The deck of a lifting robot is screwed down on two square steel tubes, and comes off for service. The tube's wall is too thin for a lasting thread, so each screw gets one of these.

- Tube: 40 x 40 mm, 3 mm wall, mild steel, with a 16 mm hole straight through the upper and lower walls.
- Screw: countersunk M8 x 25, through a deck 10 mm thick.
- The deck must lie flat on the tube, so nothing may stand above it.
- Under two of the eight screws, a steel roller track is screwed flat against the tube and covers 7 mm of the 16 mm hole, so nothing may stand below the tube there either.
- Tightening must not crush the tube or turn the part.
- Driving loads are small: about 0.8 kN in a hard stop, shared by eight screws.
- The tubes are powder coated afterward.
- 800 a year.

Fifteen millimetres of screw reach below the deck, five times the tube's wall. A solid boss gives them all a thread: M8, 18 mm deep and blind, so neither dirt nor powder gets in from below. Its mouth is open on top, so a plug closes it while the tube is coated.

It is 40 mm long, the tube's full height, and so ends flush in both walls. Held at top and bottom, it spreads the screw's pull over both and can't tilt. At 15.9 mm in diameter it slips into the 16 mm holes by hand and still stands upright for welding.

Both ends taper to 14 mm over the last millimetre. With the hole's edge this forms a groove that takes the weld. A bead overfills so small a groove, so it is ground flush at both ends; then deck and roller track lie flat.

The material is the tube's own, S235, which welds without trouble. At 800 a year, a lathe turns, drills and taps it from bar and parts it off.

The part in CadQuery (millimetres):

```python
"""Beam boss."""

import cadquery as cq

BEAM = 40
BOSS_D = 16
BOSS_THREAD = (8, 18)
PITCH = {3: 0.5, 4: 0.7, 5: 0.8, 6: 1, 8: 1.25, 10: 1.5, 12: 1.75}
TAP_DRILL = {3: 2.5, 4: 3.3, 5: 4.2, 6: 5, 8: 6.8, 10: 8.5, 12: 10.2}


def turned(*half):
    """Half a section through (radius, z), revolved about z."""
    return cq.Workplane("XZ").polyline(half).close().revolve(360, (0, 0, 0), (0, 1, 0))


def tapped(d, deep):
    """A blind thread down from the origin, over a deeper core hole with the drill's point."""
    r, floor = TAP_DRILL[d] / 2, -deep - 3 * PITCH[d]
    return turned((0, 0), (d / 2, 0), (d / 2, -deep), (r, -deep), (r, floor), (0, floor - 0.6 * r))


BOSS_SECTION = [(0, 0), (BOSS_D / 2 - 1, 0), (BOSS_D / 2 - 0.05, 1), (BOSS_D / 2 - 0.05, BEAM - 1), (BOSS_D / 2 - 1, BEAM), (0, BEAM)]


def make_beam_boss():
    return turned(*BOSS_SECTION).cut(tapped(*BOSS_THREAD).translate((0, 0, BEAM)))


result = make_beam_boss()
```
